A sprung pawl locks the lid of a benchtop centrifuge by catching this part, which hangs from the lid. Datum: the pawl's pivot; x right, y back, z up, in mm.

- Pawl: its nose, 3 thick at y 0, enters from the left and ends at x 1. Underside z 23. Its top is a ramp from x 1, z 24.5 to x −7, z 36; the closing lid must push it aside.
- Pulling the locked lid must draw the nose further in.
- Switch lever below: held down to z 14 when shut.
- Cabinet slot: x −5.5 to 1.5, y −17 to 11, z 39 to 42.
- Lid bosses: seats z 56, at x −15 and −31, y 0; 2.8 pilot holes.
- Lid hinge: 348 behind, 65 above. Vacuum sinks the lid 1.3.
- Load: someone pulling the locked lid with 100 N puts 90 N here.
- Acid vapour, ethanol wiping.
- Yearly need: 1,000.

The direction of the pull decides where the tongue hangs. It is centred at x −2, so its 2 mm thickness lies 1 to 3 mm left of the pivot. Any upward pull then turns the nose further into the eye.

The eye is 9 mm wide and 13 mm high. Its sill lies 2 mm under the nose, which lets the pawl snap in freely. Above the ramp 3.7 mm is left, more than the 1.3 mm that the lid sinks. Below the sill, 7 mm of metal reaches down to the switch lever.

As the lid opens, it turns 28 / 348 = 0.08 rad before the tip leaves the cabinet slot, and the tip swings forward 51 × 0.08 − 348 × 0.08² / 2 = 3 mm. The 16 mm wide tongue has 9 mm free on that side.

A flange bent to the left meets the bosses, with 4 mm holes for tapping screws. It is weakest at the nearer hole: 90 × 13 / (12 × 2² / 6) = 146 MPa, below the 205 MPa yield of stainless 304. Laser cutting and one bend make the part. The bare steel withstands wiping and most acid vapour, but hydrochloric acid pits it, so its condensate must be wiped off.

The model, in CadQuery:

```python
"""Striker. The origin is the middle of the eye's sill, 2 left of the pawl's pivot and 21 above it; the axes point as in the brief.
The constants in capitals count from the bench under the centrifuge's spindle, where the pivot lies at (-98, -160, 212)."""

import cadquery as cq

STRIKER_X, STRIKER_T, STRIKER_TOP, STRIKER_TIP = -100, 2, 268, 226
LATCH_Y, EYE_Z, EYE = -160, 233, (9, 13)  # the striker's eye: its sill, width and height
STRIKER_SCREWS = [(STRIKER_X - x, LATCH_Y) for x in (13, 29)]

t, high = STRIKER_T, STRIKER_TOP - 2 * STRIKER_T - EYE_Z  # every bend's inner radius is one thickness
tip = STRIKER_TIP - EYE_Z
bend = -1.5 * t  # the bend's axis
end = bend - 33

eye = (
    cq.Workplane("XY")
    .box(2 * t, *EYE, centered=(True, True, False))
    .edges("|X")
    .fillet(1)
)

striker = (
    cq.Workplane("XZ")
    .moveTo(t / 2, tip)
    .lineTo(t / 2, high)
    .tangentArcPoint((bend, high + 2 * t), relative=False)
    .lineTo(end, high + 2 * t)
    .lineTo(end, high + t)
    .lineTo(bend, high + t)
    .tangentArcPoint((-t / 2, high), relative=False)
    .lineTo(-t / 2, tip)
    .close()
    .extrude(16 / 2, both=True)
    .faces("<Z")
    .edges("|X")
    .fillet(1)
    .cut(eye)
    .faces(">Z")
    .workplane(origin=(0, 0, 0))
    .pushPoints([(x - STRIKER_X, 0) for x, _ in STRIKER_SCREWS])
    .hole(4, 2 * t)
)

result = striker
```
